A wire feeder on a robot arm pushes live welding wire. Its drive is insulated inside, but if that fails, the welding circuit must still not reach the sheet-metal box that it stands in, or through it the earthed arm. Design the barrier that goes under the drive.

Datum is the centre of the drive's four screws, which lie on a rectangle of 84 × 60 mm. They are M6, in insulating bushes 9 mm across that pass through the barrier. The drive's foot is a flat 102 × 78 mm. The box's floor is flat too, but clear only to 64 mm from the datum towards the rear.

Each screw is tightened to 3 N m, about 2.5 kN, and the drive must not rock when the arm swings. The welding voltage is 36 V, and metal dust settles in the box. Make 400 a year.

Dust can bridge a barrier at its edge, so the plate is larger than the drive. At 112 × 88 mm it stands out 5 mm all round the foot, and still ends 8 mm short of the obstacle at the rear.

Four holes of 9.5 mm on the 84 × 60 mm rectangle clear the 9 mm bushes, so no screw touches the edge of a hole.

The plate also carries the drive. Four screws press it with 10 kN over some 7,700 mm², or 1.3 MPa on average, which solid acetal bears with little creep. Rubber would let the drive rock. At 3 mm it is thick enough to lie flat and to survive handling, and far more than 36 V needs.

It is a flat piece with 6 mm corner radii, laser cut from sheet in one step, without a mould or any later machining.

The model, in CadQuery:

```python
"""Feeder insulator. A second barrier, after the drive's own insulation, between the welding circuit and the earthed arm.

The centre of the drive's four screws is at x = -166, y = 8, and the box's floor at z = 122; the rear is toward -x.
"""

import cadquery as cq

FEEDER_Z0 = 120
CHASSIS_T = 2
INSULATOR_T = 3
DRIVE_FEET = (84, 60)
BUSH_D = 9

underside = cq.Workplane("XY", origin=(-166, 8, FEEDER_Z0 + CHASSIS_T))
insulator = (
    underside
    .rect(DRIVE_FEET[0] + 2 * 14, DRIVE_FEET[1] + 2 * 14)
    .extrude(INSULATOR_T)
    .edges("|Z")
    .fillet(6)
    .faces(">Z")
    .workplane(origin=(-166, 8, 0))
    .rarray(*DRIVE_FEET, 2, 2)
    .hole(BUSH_D + 0.5)
)

result = insulator
```
